This panel carries a power supply and a controller board in the dry bay of a laboratory machine. It is fitted out on the bench and slid in from the rear. x runs from the machine's middle, z from the bench.

- It bears on two rails, 15 mm behind the front wall, with M4 screws at x 160 and 320, z 245 and 445.
- The supply weighs 0.76 kg and measures 215 × 115 mm, centred at x 208, z 378. Four M4 threads in its base, 5 mm deep, lie at x 133 and 283, z 353 and 403.
- The board is 140 × 110 mm, centred at x 240, z 260. Its M3 fixings are at x 175 and 305, z 210 and 310, and it needs 5 mm of air behind it.
- A screw at x 210, z 445 in the wall must be driven from the rear with the panel in place.
- The bay is free from x 91 to 354 and up to z 471.
- 120 a year.

Everything lies in one plane, so a flat plate does the job: 1.5 mm DC01 steel, laser cut and zinc plated. It has no bends.

It measures 254 by 264 mm, from x 96 to 350 and z 198 to 462. That leaves 5 mm to the bay's wall on one side and 4 mm on the other, so it slides in without scraping.

The supply's threads face the plate, so its screws go in from the front through four 4.5 mm holes, before the panel is fitted. Their heads have room in the 15 mm gap. An M4 × 5 screw leaves 3.5 mm in the thread and can't reach its bottom.

The board's four 4.2 mm holes take press-in standoffs, which give it its air gap. A 10 mm hole at x 210, z 445 passes the driver for the wall's screw. An opening of 106 by 76 mm lies behind the board.

The model, in build123d:

```python
"""Electrics panel."""

from build123d import *

THIN, THICK = 1, 1.5  # the front wall; this panel
WALL_Y = 230
RAIL_X = (-300, -20, 160, 320)
RAIL_Z = 345
RAIL_PITCH = 200
RAIL_H = 15
PANEL_Y = WALL_Y + THIN + RAIL_H  # this panel's front face, which bears on the last two rails; y runs to the rear
M4_CLEAR = 4.5
CLINCH_M3 = 4.2
SHELF_SCREW_X, SHELF_SCREW_Z, DRIVER_HOLE = (-210, -70, 70, 210), 445, 10  # screws in the wall, driven from the rear; the last one through this panel
DRY_X, DRY_Z, DRY_OPENING = (96, 350), (198, 462), (106, 76)
SUPPLY_AT = (208, 378)
SUPPLY_PITCH = (150, 50)
CONTROLLER_AT = (240, 260)
CONTROLLER_PITCH = (130, 100)
SIDES = (-1, 1)


def grid(pitch, mid=(0, 0)):
    return [(mid[0] + i * pitch[0] / 2, mid[1] + j * pitch[1] / 2) for i in SIDES for j in SIDES]


PANEL_FIX = [(x, RAIL_Z + side * RAIL_PITCH / 2) for x in RAIL_X for side in SIDES]

with BuildPart() as panel:
    with BuildSketch(Plane.XZ.offset(-PANEL_Y)):
        with Locations((sum(DRY_X) / 2, sum(DRY_Z) / 2)):
            RectangleRounded(DRY_X[1] - DRY_X[0], DRY_Z[1] - DRY_Z[0], 5)
        with Locations(*PANEL_FIX[4:], *grid(SUPPLY_PITCH, SUPPLY_AT)):
            Circle(M4_CLEAR / 2, mode=Mode.SUBTRACT)
        with Locations(*grid(CONTROLLER_PITCH, CONTROLLER_AT)):
            Circle(CLINCH_M3 / 2, mode=Mode.SUBTRACT)
        with Locations(CONTROLLER_AT):
            RectangleRounded(*DRY_OPENING, 8, mode=Mode.SUBTRACT)
        with Locations((SHELF_SCREW_X[3], SHELF_SCREW_Z)):
            Circle(DRIVER_HOLE / 2, mode=Mode.SUBTRACT)
    extrude(amount=-THICK)

result = panel.part
```
